I need a hollow corner piece that leads from the elbow joint of a robot arm into its forearm.

Put the datum at the centre of the joint's face, with the joint's axis vertical. The joint is Ø90 and its flange brings a Ø84 pilot, 2 mm long, ten M3 screws on a 74 mm circle (18°, then every 36°) that go 6 mm deep, and a hole at 180° on the same circle for a 3 mm dowel, which is pressed into this piece. A tick in this piece's rim at 0°, 1 mm wide and 3 mm long, meets the joint's own where its encoder is zeroed. The forearm is a tube, Ø80 outside and Ø72 inside. Its axis is horizontal, points to 0°, lies 54 mm below the datum, and it starts 60 mm out. It must sit at a fixed angle about its own axis, for which its end has a 2 mm dowel hole, 5 mm deep and 38 mm straight below that axis, and nobody will take this joint apart again.

Wires run through from one end to the other. The joint can bend the forearm with 107 N m. Outside, no edges that catch sleeves. Yearly need: 1,000.

A smooth outside from Ø90 to Ø80 round a tight corner, hollow throughout, is a casting. Its inside curves, so no steel core could be drawn; a sand core forms it. I choose A356, gravity die cast, with both ends machined and the outside painted.

The wall is about 4.5 mm. At the joint it thickens to a 10 mm deck, which leaves 8 mm of thread under the pilot's recess, with a Ø60 opening for the wires.

Since the forearm never comes off, I glue it and do without a screwed flange. A spigot goes 22 mm into the tube, with a bond gap of 0.05 mm in radius. Under 107 N m of bending the glue is sheared with 107,000 / (π × 36² × 22) = 1.2 MPa, low for a toughened epoxy. The shoulder behind the spigot sets the length, and a 2 mm dowel hole sets the angle.

CAD program (build123d, mm):

```python
"""Elbow bend. Its spigot is bonded into the forearm tube, up to the shoulder; a dowel clocks the two."""

from dataclasses import dataclass
from math import dist, sqrt
from build123d import *

@dataclass(frozen=True)
class Size:
    """One size of joint. z runs from the output seam to the cap, and the branch points along x."""

    r: float
    length: float
    ring_t: float
    top: float
    branch_z: float
    branch_x: float
    crotch: float
    # the inside of a joint
    flange_z: float
    head_z: float
    mesh_r: float
    gear_z: float
    bearing_r: float
    bearing_z: float
    brim_z: float
    web_z: float
    stator_r: float
    rotor_r: float
    stack: float
    winding: float
    sleeve_t: float
    sleeve_z: float
    brake_r: float
    brake_z: float
    gear_screw: float
    output_screw: float
    tie_bolt: float
    lead_way: float
    screw_angles: tuple
    tie_angles: tuple

    seat_r = property(lambda s: s.r - 3)  # the pilot of every link seat
    drive_r = property(lambda s: s.r - 4)  # nothing on a drive is wider, so that the housing and its seal slide over it
    seal_r = property(lambda s: s.r - 1.5)
    link_r = property(lambda s: s.bolt_r - 1)
    cap_screw_r = property(lambda s: s.r - 7)
    gear_bolt_r = property(lambda s: s.mesh_r + 4)
    gear_r = property(lambda s: s.mesh_r + 7)
    bolt_r = property(lambda s: s.bearing_r - 3)
    bolt_angles = property(lambda s: s.screw_angles + s.tie_angles)
    lug_angles = property(lambda s: (*s.screw_angles, DOWEL_ANGLE))
    brim_bore_r = property(lambda s: s.bolt_r - 5)
    brim_ring_r = property(lambda s: s.bolt_r - 3.5)  # O-rings, at the middle of their cord
    flange_ring_r = property(lambda s: s.mesh_r + 1)
    inner_seal_z = property(lambda s: s.flange_z - 1 - SEAL_H)
    floor_z = property(lambda s: s.web_z + 4.5)
    lug_z = property(lambda s: s.floor_z + LUG_H)
    stack_z = property(lambda s: s.floor_z + 1 + s.winding)
    lead_z = property(lambda s: s.stack_z + s.stack - 0.5)
    rear_z = property(lambda s: s.sleeve_z - 2)
    shield_z = property(lambda s: s.sleeve_z + 5)
    disc_z = property(lambda s: s.brake_z + DISC_Z)
    reader_z = property(lambda s: s.brake_z + READER_Z)
    reader_dowel = property(lambda s: DOWEL_HOLE + s.reader_z - s.shield_z + READER_T + 1)
    board_z = property(lambda s: s.reader_z + READER_T + BOARD_POST)
    tube_z = property(lambda s: s.reader_z + 7.5)
    washer_z = property(lambda s: s.shield_z + CAP_POST + CAP_FLOOR)
    branch = property(lambda s: Pos(s.branch_x, 0, s.branch_z) * Rot(0, 90, 0) * Rot(0, 0, 180))


LARGE = Size(r=45, length=112, ring_t=3, top=130, branch_z=60, branch_x=54, crotch=4,
             flange_z=7, head_z=8, mesh_r=25.5, gear_z=16, bearing_r=41, bearing_z=31, brim_z=34, web_z=35,
             stator_r=32.5, rotor_r=19.5, stack=24, winding=4, sleeve_t=2, sleeve_z=75,
             brake_r=25, brake_z=95, gear_screw=20, output_screw=16, tie_bolt=55, lead_way=14,
             screw_angles=(30, 60, 90, 120, 150, 210, 240, 270, 300, 330), tie_angles=(75, 165, 255, 345))
SMALL = Size(r=40, length=96, ring_t=2.5, top=111, branch_z=53, branch_x=49, crotch=2.5,
             flange_z=6, head_z=5, mesh_r=18.5, gear_z=13, bearing_r=35, bearing_z=25.5, brim_z=28, web_z=30,
             stator_r=25, rotor_r=14.5, stack=13, winding=4, sleeve_t=3, sleeve_z=60,
             brake_r=22, brake_z=76, gear_screw=16, output_screw=12, tie_bolt=45, lead_way=11,
             screw_angles=(30, 90, 150, 210, 270, 330), tie_angles=(60, 165, 300))
BOND = 0.025  # half of what comes off the radius of the bonded spigot
PRESS, SLIP = 0.02, 0.03  # off the diameter of a hole that a pin is pressed into, and on that of a reamed one that it slips into
LEAD_IN = 0.5
CAP_FLOOR = 2
CAP_POST = 40
TICK_W, TICK_L = 1, 3
SEAT_DEPTH = 2
LINK_THREAD = 7.5
LINK_ANGLES, DOWEL_ANGLE = range(18, 360, 36), 180
DOWEL_D = 3
DOWEL_HOLE = 5
LUG_H = 10
SEAL_H = 3
DISC_Z = 5.3
READER_Z = 7
READER_T = 2
BOARD_POST = 8
BEND_X, BEND_Z = 60, 54
BEND_WALL, BEND_DECK, BEND_MOUTH_R, BEND_END_WALL = 4.5, 10, 30, 8
FORE_BORE_R, FORE_SPIGOT, FORE_DOWEL_D, FORE_DOWEL_X = 36, 22, 2, 38
DOWN = (Align.CENTER, Align.CENTER, Align.MAX)


def around(r, angles, z=0):
    """Places on a circle, each with its x pointing outward."""
    return [Rot(0, 0, a) * Pos(r, 0, z) for a in angles]


def chamfered(corners):
    """An outline from corners (r, z), or (r, z, chamfer)."""
    points = []
    for k, corner in enumerate(corners):
        if len(corner) == 2:
            points.append(corner)
            continue
        r, z, size = corner
        for other in (corners[k - 1], corners[(k + 1) % len(corners)]):
            share = size / dist((r, z), other[:2])
            points.append((r + (other[0] - r) * share, z + (other[1] - z) * share))
    return points


def half_section(corners):
    """The sketch that a round piece is revolved from."""
    with BuildSketch(Plane.XZ) as section:
        Polygon(*chamfered(corners), align=None)
    return section.sketch


def turned(corners):
    with BuildPart() as piece:
        revolve(half_section(corners), Axis.Z)
    return piece.part


def band(r0, r1, z0, z1):
    return [(r0, z0), (r1, z0), (r1, z1), (r0, z1)]


def bore(places, d, depth):
    """Holes that go down the z of each place, in the piece being built."""
    with Locations(*places):
        Cylinder(d / 2, depth, align=DOWN, mode=Mode.SUBTRACT)


def seat_profile(s):
    return [(0, -SEAT_DEPTH), (s.seat_r, -SEAT_DEPTH), (s.seat_r, -LEAD_IN), (s.seat_r + 2 * LEAD_IN, LEAD_IN), (0, LEAD_IN)]


def link_seat(s, place, thread=LINK_THREAD):
    """Cuts the seat that an output flange or an arm tube is screwed into."""
    add(place * turned(seat_profile(s)), mode=Mode.SUBTRACT)
    bore([place * p for p in around(s.link_r, LINK_ANGLES, -SEAT_DEPTH)], 3, thread)
    bore([place * p for p in around(s.link_r, [DOWEL_ANGLE], -SEAT_DEPTH)], DOWEL_D - PRESS, DOWEL_HOLE)


def zero_tick(s, place):
    """Cuts the tick of a seam, down the z of the place, on its -x side."""
    bore([place * Pos(-s.r, 0)], TICK_W, TICK_L)


def bend_skin(r0, r1, z0, x1, full=0.7):
    """A smooth quarter bend from a circle r0 about z, at z0, to a circle r1 about the forearm's axis, at x1."""
    arc, faces = (1, sqrt(0.5), 1), []
    for side in (1, -1):
        for inner in (1, -1):
            rows = []
            for u, v in ((inner, 0), (inner, side), (0, side)):
                x, z = r0 * u, r1 * u - BEND_Z
                rows.append([(x, r0 * v, z0), (x, r0 * v, z0 + full * (z - z0)), (x1 + full * (x - x1), r1 * v, z), (x1, r1 * v, z)])
            faces.append(Face.make_bezier_surface(rows, [[w] * 4 for w in arc]))
    rims = ShapeList(e for f in faces for e in f.edges())
    faces += [Face(Wire(rims.group_by(Axis.Z)[-1])), Face(Wire(rims.group_by(Axis.X)[-1]))]
    return Solid(Shell(faces)).fix()


BEND_END = Pos(BEND_X, 0, -BEND_Z) * Rot(0, 90, 0)
SPIGOT_R, SPIGOT_BORE_R = FORE_BORE_R - 2 * BOND, FORE_BORE_R - BEND_WALL
FORE_DOWEL = BEND_END * Pos(FORE_DOWEL_X, 0)


def bend_inside(past=0):
    with BuildPart() as inside:
        add(bend_skin(LARGE.r - BEND_WALL, SMALL.r - BEND_WALL, -BEND_DECK, BEND_X - BEND_END_WALL, 0.63))
        with Locations((0, 0, past)):
            Cylinder(BEND_MOUTH_R, BEND_DECK + past + 1, align=DOWN)
        add(BEND_END * turned(band(0, SPIGOT_BORE_R, -BEND_END_WALL - 1, FORE_SPIGOT + past)))
    return inside.part


with BuildPart() as bend:
    add(bend_skin(LARGE.r, SMALL.r, 0, BEND_X))
    add(BEND_END * turned([(0, 0), (SPIGOT_R, 0), (SPIGOT_R, FORE_SPIGOT, 1), (0, FORE_SPIGOT)]))
    add(bend_inside(), mode=Mode.SUBTRACT)
    link_seat(LARGE, Location(), BEND_DECK - SEAT_DEPTH)
    zero_tick(LARGE, Rot(0, 0, 180))
    bore([FORE_DOWEL], FORE_DOWEL_D + SLIP, DOWEL_HOLE)

result = bend.part
```
